This open box is the chassis of a small belt-driven fruit gatherer. Datum: ground level, midway between the axles; x runs to the tail, y across.

- Drives: outer wall faces at y ±135. Axles at x ±185, z 55, 11.5 thick at the wall; M4 on a 28 square. The tail pair slides 4 forward and 6 back, drawn by M4 screws at y ±122.15, z 55.
- Decks on z 80: M4 at x −216 and 224, y ±44; x −155 and 45, y ±127. Lid on z 94, x −112 to 20; the decks rise to it at x −114 and 22.
- Floor: M3 at x −90 and −2, standoffs at y ±54 and studs at y ±93.
- These, and the M4 clinch nuts in the lips and nose tabs, are pressed in; hardened grade, for stainless sheet.
- Side walls: M4 at x −46, z 68 and x 96, z 52; M12 socket in +y wall, x −90, z 45.
- Nose: two sensors centred y ±45, z 45; 16 mm cans 26 apart; M2 at (−20.5, −8.25) and (20.5, 8.25).
- Tail: M4 at y 0, z 35 and 67.
- Ground clearance 20; ends within x ±240.
- Belts pull 100 N per axle. Rain. One needed.

The box has to hold four drives in line, carry the decks and stand rain, and only one is needed. I cut it from a single 1 mm sheet of stainless 304 and fold it, so there is no tooling, no paint and no welded frame.

The floor lies 25 above the ground. The side walls run on past each corner as 20 mm tabs folded behind the end walls. The M4 screws at axle height go through both layers and close the corners. Lips 15 wide turn inward at z 80 to carry the decks and stiffen the top edges. Between x −114 and 22 the side walls rise straight to 94 for the lid.

The axle holes are 16, which leaves 2.25 round the shaft. At the tail, these holes and their bolt holes become slots with 10 of travel. Reliefs of 2 separate neighbouring folds. Four 4 mm drains in the floor let out what rain gets in.

The part in FreeCAD (millimetres):

```python
"""Tray. One folded box: floor, side walls that rise to the lid, end walls, corner tabs and lips for the decks."""

import FreeCAD as App
import Part
from FreeCAD import Vector

CLEAR = {2: 2.4, 3: 3.4, 4: 4.5}
SHEET, FOLD = 1.0, 1.0  # stainless sheet, inside bend radius
CORNER = SHEET + FOLD
NOSE, TAIL, HALF = -224, 232, 135
FLOOR, SILL, ROOF = 25, 80, 94  # heights of the underside, the lips and the raised middle
BAY = (-114, 22)
BAY_X = sum(BAY) / 2
LIP, TAB, RELIEF = 15, 20, 2
INSET = 8  # screw centres from an edge
DECK_SCREW_Y = 44
SIDE_SCREW_X = (-155, 45)
END_SCREWS = [(x, s * DECK_SCREW_Y) for x in (NOSE + INSET, TAIL - INSET) for s in (-1, 1)]
SIDE_SCREWS = [(x, s * (HALF - INSET)) for x in SIDE_SCREW_X for s in (-1, 1)]
DRAIN_D, DRAINS = 4, [(x, y) for x in BAY for y in (-120, 120)]  # in the floor, under the lid's corners
CLINCH_HOLE, STANDOFF_HOLE, STUD_HOLE = 5.4, {3: 4.2, 4: 7.1}, 3.0
POST_SCREW_Z = 68
TIE_X = 96
TIE_Z = 52
AXLE_X, AXLE_Z = 185, 55
TENSION = (-4, 6)
AXLE_BEARING = {"bore": 8, "outside": 22, "width": 7, "flange": 25, "flange_t": 1.5}  # F608
HOUSING_L = 22
HOUSING_BOLTS = 28
HOUSING_SINK, AXLE_HOLE = (25.4, 1.7), 16
HOUSING_Y = HALF - SHEET - HOUSING_L
BEARING_Y = (HOUSING_Y - AXLE_BEARING["flange_t"], HALF - SHEET - HOUSING_SINK[1] + AXLE_BEARING["flange_t"])
CORNER_Y = sum(BEARING_Y) / 2  # the corner screws point at the housings, between their bearings
BOARD_HOLES = (88, 108)
PACK_Y = 93
STRAP_STUD = 44
CONVERTER_SCREW_Z = (35, 67)
JACK_X = -90
JACK_Z = 45
JACK_THREAD = (12, 6)
JACK_HOLE = JACK_THREAD[0] + 0.2
SONAR_HOLE = (20.5, 8.25)
SONAR_CAN = (16, 12)
SONAR_PITCH = 26
SONAR_SCREWS = [(-SONAR_HOLE[0], SONAR_HOLE[1]), (SONAR_HOLE[0], -SONAR_HOLE[1])]
WALL_SONAR_Y, WALL_SONAR_Z = 45, 45
CAN_HOLE = SONAR_CAN[0] + 0.5
HOUSING_SCREWS = [(x * HOUSING_BOLTS / 2, y * HOUSING_BOLTS / 2) for x in (-1, 1) for y in (-1, 1)]

XY = App.Rotation()
XZ = App.Rotation(Vector(1, 0, 0), 90)  # normal -y
YZ = App.Rotation(Vector(1, 1, 1), 120)  # normal +x


def plane(rotation, offset):
    """Placement of a plane moved by offset along its normal."""
    return App.Placement(rotation.multVec(Vector(0, 0, offset)), rotation)


def folded_sheet(path, t, r, place, length):
    """Folded sheet whose middle follows path, with square bends of inside radius r, all to the same side."""
    points = [Vector(u, v, 0) for u, v in path]
    middle = r + t / 2
    bends = []
    for before, corner, after in zip(points, points[1:], points[2:]):
        a = (corner - before).normalize()
        b = (after - corner).normalize()
        bends.append((corner + (b - a) * middle, a, b))

    sides, starts, ends = [], [], []
    for radius in (r, r + t):
        start = points[0] - bends[0][2] * (radius - middle)
        end = points[-1] + bends[-1][1] * (radius - middle)
        last = start
        side = []
        for centre, a, b in bends:
            first = centre - b * radius
            side.append(Part.LineSegment(last, first).toShape())
            last = centre + a * radius
            side.append(Part.Arc(first, centre + (a - b).normalize() * radius, last).toShape())
        side.append(Part.LineSegment(last, end).toShape())
        sides.append(side)
        starts.append(start)
        ends.append(end)

    inside, outside = sides
    outline = inside + [Part.LineSegment(*ends).toShape()] + outside[::-1] + [Part.LineSegment(*starts).toShape()]
    section = Part.Face(Part.Wire(outline))
    return section.extrude(Vector(0, 0, length)).transformed(place.toMatrix())


SIDE_WALL_X = (NOSE + SHEET + CORNER, TAIL - SHEET - CORNER)
SIDE_LIPS = [(SIDE_WALL_X[0], BAY[0] - RELIEF), (BAY[1] + RELIEF, SIDE_WALL_X[1])]
END_HALF, END_LIP_HALF = HALF - SHEET - CORNER, DECK_SCREW_Y + INSET
TAB_Z = (FLOOR + 2 * CORNER, SILL - 2 * CORNER)
STUDS = [(BAY_X + x, y) for y in (-PACK_Y, PACK_Y) for x in (-STRAP_STUD, STRAP_STUD)]
BOARD_SCREWS = [(x * BOARD_HOLES[0] / 2, y * BOARD_HOLES[1] / 2) for x in (-1, 1) for y in (-1, 1)]


def tray_holes():
    """Holes of each face of the tray: (diameter, slot travel along x, two coordinates on that face)."""
    sides = [(d, travel, x + dx, AXLE_Z + dz) for travel, x in ((0, -AXLE_X), (TENSION[1] - TENSION[0], AXLE_X + sum(TENSION) / 2))
             for d, dx, dz in [(AXLE_HOLE, 0, 0), *[(CLEAR[4], *p) for p in HOUSING_SCREWS]]]
    sides += [(CLEAR[4], 0, BAY_X, POST_SCREW_Z), (CLEAR[4], 0, TIE_X, TIE_Z)]
    corners = [(CLEAR[4], 0, s * CORNER_Y, AXLE_Z) for s in (-1, 1)]
    sonars = [(CAN_HOLE, 0, y + s * SONAR_PITCH / 2, WALL_SONAR_Z) for y in (-WALL_SONAR_Y, WALL_SONAR_Y) for s in (-1, 1)]
    sonars += [(CLEAR[2], 0, y + dy, WALL_SONAR_Z - dz) for y in (-WALL_SONAR_Y, WALL_SONAR_Y) for dy, dz in SONAR_SCREWS]
    floor = [(STUD_HOLE, 0, *p) for p in STUDS] + [(STANDOFF_HOLE[3], 0, BAY_X + x, y) for x, y in BOARD_SCREWS] + [(DRAIN_D, 0, *p) for p in DRAINS]
    return {"floor": floor, "near": sides, "far": sides + [(JACK_HOLE, 0, JACK_X, JACK_Z)],
            "nose": corners + sonars, "tail": corners + [(CLEAR[4], 0, 0, z) for z in CONVERTER_SCREW_Z],
            "nose tabs": [(CLINCH_HOLE, *c[1:]) for c in corners], "lips": [(CLINCH_HOLE, 0, *p) for p in END_SCREWS + SIDE_SCREWS]}


def hole_pattern(holes, place, depth):
    pattern = []
    for d, travel, u, v in holes:
        r = d / 2
        if travel:
            u0, u1 = u - travel / 2, u + travel / 2
            slot = Part.Wire([
                Part.LineSegment(Vector(u0, v - r, 0), Vector(u1, v - r, 0)).toShape(),
                Part.Arc(Vector(u1, v - r, 0), Vector(u1 + r, v, 0), Vector(u1, v + r, 0)).toShape(),
                Part.LineSegment(Vector(u1, v + r, 0), Vector(u0, v + r, 0)).toShape(),
                Part.Arc(Vector(u0, v + r, 0), Vector(u0 - r, v, 0), Vector(u0, v - r, 0)).toShape(),
            ])
            hole = Part.Face(slot).extrude(Vector(0, 0, depth))
        else:
            hole = Part.makeCylinder(r, depth, Vector(u, v, 0))
        pattern.append(hole.transformed(place.toMatrix()))
    return pattern


m, holes = SHEET / 2, tray_holes()
parts = [
    folded_sheet([(m - HALF, SILL - CORNER), (m - HALF, FLOOR + m), (HALF - m, FLOOR + m), (HALF - m, SILL - CORNER)],
                 SHEET, FOLD, plane(YZ, SIDE_WALL_X[0]), SIDE_WALL_X[1] - SIDE_WALL_X[0]),
    folded_sheet([(NOSE + m, SILL - CORNER), (NOSE + m, FLOOR + m), (TAIL - m, FLOOR + m), (TAIL - m, SILL - CORNER)],
                 SHEET, FOLD, plane(XZ, -END_HALF), 2 * END_HALF),
]
for s in (-1, 1):
    parts.append(Part.makeBox(BAY[1] - BAY[0], SHEET, ROOF - FLOOR - CORNER,
                              Vector(BAY[0], s * (HALF - m) - m, FLOOR + CORNER)))
    for x0, x1 in SIDE_LIPS:
        lip = [(s * (HALF - m), TAB_Z[1]), (s * (HALF - m), SILL - m), (s * (HALF - LIP), SILL - m)]
        parts.append(folded_sheet(lip, SHEET, FOLD, plane(YZ, x0), x1 - x0))
for x, way in ((NOSE, 1), (TAIL, -1)):
    lip = [(x + way * m, TAB_Z[1]), (x + way * m, SILL - m), (x + way * LIP, SILL - m)]
    parts.append(folded_sheet(lip, SHEET, FOLD, plane(XZ, -END_LIP_HALF), 2 * END_LIP_HALF))
    for s in (-1, 1):
        width = END_HALF - END_LIP_HALF - RELIEF
        middle_y = s * (END_LIP_HALF + RELIEF + END_HALF) / 2
        parts.append(Part.makeBox(SHEET, width, 2 * CORNER,
                                  Vector(x + way * m - m, middle_y - width / 2, SILL - 2 * CORNER)))
        face = x + way * (SHEET + m)
        tab = [(face + way * TAB, s * (HALF - m)), (face, s * (HALF - m)), (face, s * (HALF - TAB))]
        parts.append(folded_sheet(tab, SHEET, FOLD, plane(XY, TAB_Z[0]), TAB_Z[1] - TAB_Z[0]))
tray = parts[0].multiFuse(parts[1:]).removeSplitter()

# the tail's holes go through the wall and its tabs
for face, place, depth in (("floor", plane(XY, FLOOR), SHEET), ("lips", plane(XY, SILL - SHEET), SHEET),
                           ("near", plane(XZ, HALF - SHEET), SHEET), ("far", plane(XZ, -HALF), SHEET),
                           ("nose", plane(YZ, NOSE), SHEET), ("tail", plane(YZ, TAIL - 2 * SHEET), 2 * SHEET),
                           ("nose tabs", plane(YZ, NOSE + SHEET), SHEET)):
    tray = tray.cut(hole_pattern(holes[face], place, depth))

result = tray
Part.show(result)
```
